An engine platform slides on a mower's deck to tighten the blade belts, and two M8 screws push it rearward. Each screw needs a fixed abutment on the deck: 400 a year. The screw's axis runs fore and aft, 26 mm above the deck. Counted forward from the blade spindle, the pad that it pushes moves between 145 and 185 mm, and the platform's front edge comes as far as 191 mm. The belts pull with about 1 kN, half on each screw, and the engine shakes the joint. A thin lock nut must find a flat seat on the front side.

Each abutment takes 500 N at 26 mm above the deck, a bending moment of 13 N m at its foot. A plate 26 mm wide and 8 mm thick sees 13,000 / 277 = 47 MPa there, which suits S235 and a plain weld to the deck.

The same 8 mm gives the M8 thread one full diameter of engagement, so the plate is tapped directly and needs no welded nut. Its flat front face seats the lock nut.

It stands 40 mm high, leaving 10 mm of metal above the thread, and its upper corners are rounded to 6 mm. The outline is laser cut; the hole is then drilled and tapped. The thread is masked when the deck is painted.

The model, in build123d:

```python
"""Jack post. It stands on the deck at z = 0. x points rearward from its front face, which lies 205 mm ahead of the blade spindle."""

from build123d import *

X, Y, Z = Vector(1, 0, 0), Vector(0, 1, 0), Vector(0, 0, 1)
JACK_Z = 26
JACK_W = 26
JACK_T = 8
JACK_TOP = 40
JACK_SCREW = 8


def at(point, z=Z, x=None):
    """A place whose z axis points along z."""
    return Location(Plane(point, x_dir=x or (Y if abs(Vector(z).X) > 0.9 else X), z_dir=z))


def outline(points, radius=0):
    """A closed outline with rounded corners. A third number gives a corner a radius of its own."""
    with BuildSketch() as sketch:
        turn = sum(a[0] * b[1] - a[1] * b[0] for a, b in zip(points, points[1:] + points[:1]))
        Polygon(*[p[:2] for p in points[::1 if turn > 0 else -1]], align=None)
        for p in points:
            if r := p[2] if len(p) > 2 else radius:
                fillet(sketch.vertices().sort_by_distance((*p[:2], 0))[0], r)
    return sketch.sketch


def jack_plate(foot):
    """The outline of a jack screw's post or pad, which stands at height foot."""
    return outline([(-JACK_W / 2, foot), (JACK_W / 2, foot), (JACK_W / 2, JACK_TOP, 6), (-JACK_W / 2, JACK_TOP, 6)])


with BuildPart() as post:
    extrude(Plane.YZ * jack_plate(0), JACK_T, X)
    with Locations(at((0, 0, JACK_Z), -X)):
        Hole(JACK_SCREW / 2)

result = post.part
```
